- Job: the cloth back of the index finger's first part, in a glove that curls the fingers by air. It also lies under a strap at the web of the thumb.
- All positions are from the finger's first bend, x to the fingertip, y toward the thumb.
- Below: the hand panel, which ends near x = -1 at the finger. A foot 18 mm wide stands on it behind x = -9.5.
- Above: clip feet 17 × 7 mm at x = 7.5, 22.5 and 37.5. Their fastening hooks come through 5.3 to 6.8 mm each side of the centreline and are 3 mm long.
- The strap, 28 mm wide, arrives at about 31° to x and turns down over the web at (-9, 31). It should rest on cloth up to there.
- At x = 45 a panel 26 mm wide is sewn on.
- Tension 15.3 N; 30° of bend at x = 0, 15, 30 and 45.
- Yearly need: 50,000.

Two jobs set this outline: a straight tension strip under the clips and a landing for the strap.

The strip is 2 mm jersey-faced neoprene, die cut. It laps the hand panel from x = -8, which leaves 1.5 mm to the foot behind it, and ends in a 26 mm seam that carries 15.3 / 26 = 0.59 N/mm. Slots of 4 × 2 mm at 5.8 mm from the centreline let the clips' hooks through.

For the strap, a lobe reaches sideways to about y = 30 and back to x = -15. Its outer edge follows the line where the strap turns down, so the strap rides on cloth and not on the skin of the web. The lobe's inner edge is at y = 9.5, 0.5 mm clear of the foot. Rounded corners spare the skin and the overlock stitch.

CAD program (FreeCAD, mm):

```python
"""Index panel."""

import math
import FreeCAD as App
import Part
from FreeCAD import Vector

PITCH = 15
SNAP_T = 1
STUD_HOOKS = (3, 6.3)
CLOTH = 2
FINGER_W = 26
HOLE_W = 2


def pattern(corners):
    """The face within corners (x, y) or (x, y, radius)."""
    spots, edges, ends = [Vector(c[0], c[1], 0) for c in corners], [], []
    for k, corner in enumerate(corners):
        here, radius = spots[k], corner[2] if len(corner) > 2 else 0
        back, on = (spots[k - 1] - here).normalize(), (spots[(k + 1) % len(spots)] - here).normalize()
        half_angle = back.getAngle(on) / 2
        reach = radius / math.tan(half_angle)
        middle = here + (back + on).normalize() * (radius / math.sin(half_angle) - radius)
        ends.append((here + back * reach, middle, here + on * reach))
    for k, (start, middle, end) in enumerate(ends):
        edges.append(Part.LineSegment(ends[k - 1][2], start).toShape())
        if (end - start).Length > 1e-6:
            edges.append(Part.Arc(start, middle, end).toShape())
    return Part.Face(Part.Wire(edges))


def slot(start, end):
    """The face of a slot along x, from one point to another."""
    start, end = Vector(*start), Vector(*end)
    out, side = Vector(HOLE_W / 2, 0, 0), Vector(0, HOLE_W / 2, 0)
    return Part.Face(Part.Wire([
        Part.LineSegment(start - side, end - side).toShape(),
        Part.Arc(end - side, end + out, end + side).toShape(),
        Part.LineSegment(end + side, start + side).toShape(),
        Part.Arc(start + side, start - out, start - side).toShape(),
    ]))


def cloth_piece(corners, holes, thickness):
    """Cut to its corners, and punched with slots from one point to another."""
    down = Vector(0, 0, -thickness)
    piece = pattern(corners).extrude(down)
    return piece.cut([slot(start, end).extrude(down) for start, end in holes])


def hook_holes(x, hooks):
    """The slots for a plate's two hooks."""
    reach, y = (hooks[0] - SNAP_T) / 2, hooks[1] - SNAP_T / 2
    return [((x - reach, side * y, 0), (x + reach, side * y, 0)) for side in (-1, 1)]


HALF, LAP = FINGER_W / 2, -8  # the backing laps the hand panel as far back as this
MID_CLIP = 4  # the clip on the mid panel
# right and left edge of the digit's first panel, from the hand outward
ROOT_EDGES = (
    [(LAP, -10.5, 1), (22, -14, 20), (40, -HALF, 20)],
    [(LAP, 9.5, 0.5), (-15, 9.5, 1), (-15, 28, 2), (-9, 31, 2), (2, 15, 5), (13, 17.5, 10), (26, HALF, 20)],
)


def clip_x(k):
    return (k - 0.5) * PITCH


def stud_holes(count):
    return [hole for k in range(1, count + 1) for hole in hook_holes(clip_x(k), STUD_HOOKS)]


right, left = ROOT_EDGES
end = (MID_CLIP - 1) * PITCH
corners = [*right, (end, -HALF), (end, HALF), *left[::-1]]

result = cloth_piece(corners, stud_holes(MID_CLIP - 1), CLOTH)
Part.show(result)
```
